A racing quadcopter needs a propeller for its two clockwise rotors (seen from above), giving 9 N of static thrust at 21,000 rpm for about 0.1 N m. It sits on a flat seat 13 mm across, centred by a 4.98 mm spindle; the M5 thread starts 5 mm above the seat and ends at 14.3 mm, and a flanged nut 6.2 mm high must engage fully. The next rotor's axis is 150 mm away and carries a propeller of the same size, a camera cage stands 66.4 mm from the axis, and a fixed guard reaches to 5.3 mm below the seat. Propellers break in most crashes: 4,000 a year for new craft, plus spares, at low cost.

Low cost in these numbers means moulding in one shot. Glass-filled nylon, PA6-GF30, gives thin blades the stiffness that plain nylon lacks.

The cage allows a radius of 66.4 mm; I take 63.5 mm, or 127 mm across, which leaves 2.9 mm there and 23 mm to the next disc. Three blades have 114 mm of pitch over their outer part. Inside about 36 mm radius they are held to 27°, so they don't stand too steep, and they flatten to about 18° at the hub. The chord is widest, 16.6 mm, at 22 mm radius. Thickness grows from about 1 mm at the tip to over 3 mm at the root, where 1.2 mm fillets meet the hub. The trailing edge is round and at least 0.5 mm thick, to help it fill. The blades rise outward by 1°, so the pull of spin offsets some of the bending from thrust.

The hub is 7.5 mm high, which leaves the nut its full thread. Its bore is reamed to 5 mm for centring, and three small pockets from below thin the thick wall between blades.

The part in FreeCAD (millimetres):

```python
"""Propeller CW."""

import FreeCAD as App
import Part
from FreeCAD import Vector
from math import atan, cos, pi, radians, sin, tan, tanh

LEAD_IN = 0.3
DRAFT = 1
PROP_D, PROP_PITCH, BLADES, STEEPEST = 127, 114, 3, 27
HUB_D, HUB_H, HUB_DRAFT, PROP_BORE = 13, 7.5, 0.7, 5  # the bore is reamed
HUB_POCKET_D, HUB_POCKET_AT, HUB_POCKET_H = 1.8, 4.5, 5
CAMBER, ROOT_R = 0.035, 1.2
ROOT_ANGLE, ROOT_TWIST = 10, 1.2  # the blade flattens into the hub: degrees on the axis, and degrees a mm from there
BLADE_Z, CONING, STACKED_AT = 3.9, 1, 0.45  # the sections' centres lie on the line of the pull of spin and thrust together
SECTION_POINTS, SWELL = 24, 2.6  # the aerofoil is thickest at a third of its chord; its trailing edge is no thinner than will fill
BLADE = [  # radius, chord, thickness, thickness of the trailing edge, share of the width ahead of the blade's axis
    (3.5, 7.6, 3.6, 1.2, 0.46), (9, 10.6, 3, 0.9, 0.46), (15, 14.2, 2.2, 0.6, 0.45), (22, 16.6, 1.7, 0.5, 0.44),
    (30, 16.4, 1.5, 0.5, 0.44), (38, 15, 1.4, 0.5, 0.45), (46, 13.4, 1.3, 0.5, 0.46), (53, 12, 1.2, 0.5, 0.47),
    (58, 10.8, 1.1, 0.5, 0.48), (61.5, 8.8, 1.1, 0.5, 0.49), (PROP_D / 2, 5, 1, 0.5, 0.5),
]


def polar(shape, start=0):
    """Copies of a shape about z, one for each blade."""
    return [shape.rotated(Vector(0, 0, 0), Vector(0, 0, 1), start + 360 / BLADES * k) for k in range(BLADES)]


def blade_line(row, sense, share):
    """The point of a section's camber line at a share of the chord from the leading edge."""
    r, chord, _, _, ahead = row
    angle = min(atan(PROP_PITCH / (2 * pi * r)), radians(STEEPEST), radians(ROOT_ANGLE + ROOT_TWIST * r))
    rise = (STACKED_AT - share) * sin(angle) + 4 * CAMBER * (share * (1 - share) - STACKED_AT * (1 - STACKED_AT))
    return Vector(r, sense * (ahead - share) * chord * cos(angle), BLADE_Z + r * tan(radians(CONING)) + chord * rise)


def blade_section(row, sense):
    """An aerofoil that swells between a round nose and a round trailing edge."""
    _, chord, thick, edge, _ = row
    across = (blade_line(row, sense, 1) - blade_line(row, sense, 0)).normalize().cross(Vector(sense, 0, 0))
    points = []
    for k in range(SECTION_POINTS):
        turn = pi / 2 + 2 * pi * k / SECTION_POINTS  # once round the section, with the points closest at its edges
        share = (1 - cos(turn)) / 2
        swell = SWELL * sin(turn) * (1 - share) ** 0.5 / 2
        height = thick * swell + edge * (1 - swell ** 2) * tanh(sin(turn) * (chord / edge) ** 0.5) * share
        points.append(blade_line(row, sense, share) + across * (height / 2))
    curve = Part.BSplineCurve()
    curve.interpolate(Points=points, PeriodicFlag=True, Parameters=[float(k) for k in range(SECTION_POINTS + 1)])
    return Part.Wire(curve.toShape())


sense = -1

sections = [blade_section(row, sense) for row in BLADE]
lean = 2 * HUB_H * tan(radians(HUB_DRAFT))
hub = Part.makeCone(HUB_D / 2, (HUB_D - lean) / 2, HUB_H)
hub = hub.rotated(Vector(0, 0, 0), Vector(0, 0, 1), 180 / BLADES)
blade = Part.makeLoft(sections, True, False, False, 8)  # solid, smooth, open, degree up to 8

prop = hub.fuse(polar(blade)).removeSplitter()
side = [face for face in prop.Faces if isinstance(face.Surface, Part.Cone)][0]
outer = side.OuterWire
roots = [edge for wire in side.Wires if not wire.isSame(outer) for edge in wire.Edges]
prop = prop.makeFillet(ROOT_R, roots)

prop = prop.cut(Part.makeCylinder(PROP_BORE / 2, HUB_H))
prop = prop.cut(Part.makeCone(PROP_BORE / 2 + LEAD_IN, PROP_BORE / 2, LEAD_IN))
pocket = Part.makeCone(HUB_POCKET_D / 2, HUB_POCKET_D / 2 - HUB_POCKET_H * tan(radians(DRAFT)), HUB_POCKET_H,
                       Vector(HUB_POCKET_AT, 0, 0))
prop = prop.cut(polar(pocket, 180 / BLADES))

result = prop
Part.show(result)
```
